We need 200 a year of the body of a robot joint that passes on up to 1070 N m. Measure from the body's front face along the output's axis. From the front it takes a drive 163 mm across, which seats at 85 mm and goes on rearward 122.8 mm across; twelve M6 x 90 screws on a 140 mm circle, with their heads seated at 6.4 mm, must hold it.

Square to that axis, at 108 mm, the next limb's spigot enters: 161.9 mm across, 13 long, with twenty radial M5 threads. Its socket's face lies 119 mm from the output axis, and a lip 175 mm across runs on 4 mm past it. A rubber band covers the countersunk screws. On the rear side a 3 mm pin stands 2 mm out of the spigot, 2.5 mm inside the socket's face, so that it goes in one way only. The drive has such a pin too: it stands 3 mm out of the seat on the 140 mm circle, 165° anticlockwise from this limb as seen from the rear. At the front a neighbour's lip, 175 mm across, turns 3 mm deep inside the face and must keep dust out. A circuit board 149 mm across sits at 173 mm on posts on the 140 mm circle, and its plugs are fitted by hand from the rear. Two bars on the same circle, at 68° and 112° counted like the drive's pin, carry its heat into the body at 98 mm; an M5 screw from the rear holds each. A cap closes that end. Mass counts, because the arm carries it.

Two crossing barrels with an inner ledge, 200 times a year, suit sand casting. A solid block would weigh about 21 kg, and a die-casting tool wouldn't pay. A356 casts well and gains its strength from T6. One core leaves through all three openings, and a 12 mm blend joins the barrels.

The barrel is 180 mm across with a 7 mm wall. The weakest ring is the socket, 175 over 162 mm, with a modulus of 140 cm³. Even with all countersinks taken out, 1070 N m gives about 14 MPa.

The ledge is 13 mm thick, so the M6 screws get 11 mm of thread. Its 123 mm bore centres the drive. A 176 mm recess, 4 deep, surrounds the neighbour's lip as a labyrinth.

The branch reaches up to 197 mm, so the rim stands at 204 there. It slopes by 24° to 124 on the far side, below the board, which leaves the plugs open to the hand.

CAD program (FreeCAD, mm):

```python
"""Large housing."""

import FreeCAD as App
import Part
from FreeCAD import Vector
from math import cos, radians, sin, tan

LEAD_IN = 0.5
STOCK, CAST_R, PRINT = 2, 2.5, 40  # castings: machining stock, inside corners, and how far skin and core run past their ends


class LARGE_END:
    d, seat, spigot, depth, nose = 178, 175, 162, 13, 4
    screw, count = 5, 20


PIN = 3
PIN_PLAY = 0.1
KEY_FLOOR = -4.5
BOLTS = 12
DRIVE_PIN_ANGLE = 165
PILLAR_ANGLES = (45, 135, 225, 315)
BAR_ANGLES, BAR_SCREW = (68, 112), 5


class LARGE:
    """One size of joint. z runs from the housing's output face (0) to the cap; the branch points along +X."""

    d, wall, axis, branch, rim, slope, blend, end = 180, 7, 108, 119, 164, 24, 12, LARGE_END
    gear_d, gear_w, cup_depth, bolt_pcd, bolt, lip = 155, 19, 31, 140, 6, 4
    cross_w = 22
    plate_t, flange_t, ledge_t = 6, 6, 13
    can_d = 123
    ledge_d = 160

    case_d = gear_d + 2 * lip
    cup_z = cross_w + 1
    spline_z = cup_z + cup_depth
    plate_z = spline_z + gear_w
    carrier_z = plate_z + plate_t
    ledge_z = carrier_z + flange_t
    ledge_top = ledge_z + ledge_t


CLEAR = {5: 5.5}
X, Y, Z = Vector(1, 0, 0), Vector(0, 1, 0), Vector(0, 0, 1)
HALF_TURN = App.Placement(Vector(0, 0, 0), App.Rotation(Z, 180))


def around(radius, angles, z):
    """Places on a circle; angles is a list."""
    return [Vector(radius * cos(radians(a)), radius * sin(radians(a)), z) for a in angles]


def turn(profile, at):
    """A turned piece from corners (diameter, z)."""
    points = [Vector(d / 2, 0, z) for d, z in profile]
    piece = Part.Face(Part.makePolygon(points + points[:1])).revolve(Vector(0, 0, 0), Z, 360)
    piece.Placement = at
    return piece


def radial(end, d, z):
    """The places of a coupling's screws on the diameter d."""
    return [App.Placement(Vector(0, 0, 0), App.Rotation(Z, 360 * (k + 0.5) / end.count))
            * App.Placement(Vector(d / 2, 0, z), App.Rotation(Y, 90)) for k in range(end.count)]


def socket_bores(end, at):
    depth = (end.seat - end.spigot) / 2 + 0.5
    d, sink = CLEAR[end.screw], 2.24 * end.screw + 0.4
    profile = [(0, 1.2), (sink + 2.4, 1.2), (d, (d - sink) / 2), (d, -depth), (0, -depth)]
    return [turn(profile, at * p) for p in radial(end, end.seat, -end.depth / 2)]


def key_slot(end, at):
    width = PIN + PIN_PLAY
    slot = Part.makeBox((end.seat - end.spigot) / 2 + 2, width, end.nose - KEY_FLOOR,
                        Vector(end.spigot / 2 - 1, -width / 2, KEY_FLOOR))
    return slot.transformed(at.toMatrix())


def socket(end, at):
    """Lip, band seat and bore of a cast socket whose z points out of it."""
    return turn([(0, -end.depth), (end.spigot, -end.depth), (end.spigot, end.nose - LEAD_IN), (end.spigot + 2 * LEAD_IN, end.nose), (end.seat, end.nose),
                 (end.seat, -end.depth), (end.d + 6, -end.depth), (end.d + 6, PRINT + 1), (0, PRINT + 1)], at)


def skirt_bore(end):
    """The recess in a housing's output face in which the lip turns; the two make a labyrinth."""
    return end.seat + 1


def branch_place(j):
    return App.Placement(Vector(j.branch, 0, j.axis), App.Rotation(Y, 90) * App.Rotation(Z, 180))


def rim_top(j):
    return j.rim + j.d / 2 * tan(radians(j.slope))


def housing_skin(j):
    """Barrel and branch, blended, before their ends are cut."""
    barrel = Part.makeCylinder(j.d / 2, rim_top(j) + 2 * PRINT)
    barrel.Placement = App.Placement(Vector(0, 0, -PRINT), App.Rotation(Z, 180))
    branch = Part.makeCylinder(j.end.d / 2, j.branch + PRINT)
    branch.Placement = App.Placement(Vector(0, 0, j.axis), App.Rotation(Y, 90))
    skin = barrel.fuse(branch).Solids[0]
    seam = [e for e in skin.Edges if isinstance(e.Curve, Part.BSplineCurve)]
    return skin.makeFillet(j.blend, seam)


def housing_room(j):
    """What the sand core leaves open."""
    bore, side, neck = j.d - 2 * j.wall, j.end.d - 2 * j.wall - 4, j.end.spigot - 8
    front, ledge = j.case_d + 1 - 1.5 * STOCK, j.can_d - 2 * STOCK
    low, high, top = j.ledge_z - STOCK, j.ledge_top + STOCK, rim_top(j) + PRINT
    branch = turn([(0, -j.branch), (side, -j.branch), (side, -j.end.depth - 8), (neck, -j.end.depth - 3), (neck, PRINT), (0, PRINT)], branch_place(j))
    branch = branch.cut(turn([(0, low), (bore + 2, low), (bore + 2, high), (0, high)], HALF_TURN))
    barrel = turn([(0, -PRINT), (front, -PRINT), (front, low), (ledge, low), (ledge, high), (bore, high), (bore, top), (0, top)], HALF_TURN)
    corners = [e for e in barrel.Edges if isinstance(e.Curve, Part.Circle)
               and e.Curve.Radius > ledge / 2 + 1 and low - 1 < e.CenterOfMass.z < high + 1]
    barrel = barrel.makeFillet(CAST_R, corners)
    return branch.fuse(barrel).removeSplitter()


def ledge_bores(j):
    bores = [(j.bolt, [360 * k / BOLTS for k in range(BOLTS)]),
             (3, PILLAR_ANGLES),
             (BAR_SCREW, BAR_ANGLES),
             (PIN + PIN_PLAY, [DRIVE_PIN_ANGLE])]
    return [Part.makeCylinder(d / 2, j.ledge_t, p) for d, angles in bores for p in around(j.bolt_pcd / 2, angles, j.ledge_z)]


j = LARGE

housing = housing_skin(j).cut(housing_room(j))

below = Part.makeBox(400, 400, 100, Vector(-200, -200, -100))
above = Part.makeBox(400, 400, 200, Vector(-200, -200, 0))
above = above.transformed(App.Placement(Vector(0, 0, j.rim), App.Rotation(Y, -j.slope)).toMatrix())
housing = housing.cut(below).cut(above)

bore, spot, skirt, nose = j.case_d + 1, j.ledge_d, skirt_bore(j.end), j.end.nose
housing = housing.cut(turn(
    [(0, 0), (skirt, 0), (skirt, nose), (bore + 2 * LEAD_IN, nose), (bore, nose + LEAD_IN), (bore, j.ledge_z), (j.can_d, j.ledge_z),
     (j.can_d, j.ledge_top), (spot, j.ledge_top), (spot, j.ledge_top + 2 * STOCK), (0, j.ledge_top + 2 * STOCK)], HALF_TURN))
housing = housing.cut(socket(j.end, branch_place(j)))
housing = housing.cut(key_slot(j.end, branch_place(j)))
housing = housing.cut(ledge_bores(j) + socket_bores(j.end, branch_place(j)))

result = housing.removeSplitter()
Part.show(result)
```
